A drone's landing leg ends in a flat, closed face of hard plastic and needs a sole. The face is a streamlined section, 53 mm long and up to 13 mm thick, narrowing to about 5 mm at the rear. A 4 mm drain hole goes through it, 26 mm from the leg's reference line; the face runs from −7 to 46 mm on the same line.

The leg leans 4° sideways, and its end face leans with it, so the sole meets the ground at that angle. One leg may take 270 N in a firm landing, on grass, gravel or concrete. The sole is glued to the face. It sees sun and rain all year, and technicians will replace it when worn. The leg leaves at most 5 mm of height for it. 60 a year.

The sole has to grip, cushion a little and survive weather, so I take EPDM rubber, which stands sun and ozone. It is laser-cut from 3 mm sheet: no mould, and a new one is quickly made.

The outline is a plain slot shape, 53 × 10 mm. It covers 10 of the 13 mm where the leg is thickest, and overhangs slightly at the narrow rear. That gives about 500 mm², so 270 N presses with 0.54 MPa.

Across 10 mm, the 4° lean makes a difference of 0.7 mm between the two edges. Rubber 3 mm thick can take much of that up and bring more of the sole to the ground.

A 4 mm hole, 6.5 mm ahead of the middle, continues the leg's drain.

CAD program (CadQuery, mm):

```python
"""Leg foot."""

import cadquery as cq

THICK = 0.14
LEG_ROWS = [(-28, 70, -42, 160), (-233.2, 46, -7, 90)]  # z, leading edge, trailing edge, chord that sets the thickness
FOOT_T = 3
DRAIN_D, LEG_DRAIN = 4, (0, 26)

_, le, te, depth = LEG_ROWS[-1]

foot = (
    cq.Workplane("XY")
    .pushPoints([(0, (le + te) / 2)])
    .slot2D(le - te, round(THICK * depth * 0.8), 90)
    .extrude(FOOT_T)
)
drain = cq.Workplane("XY").moveTo(*LEG_DRAIN).circle(DRAIN_D / 2).extrude(FOOT_T)

result = foot.cut(drain)
```
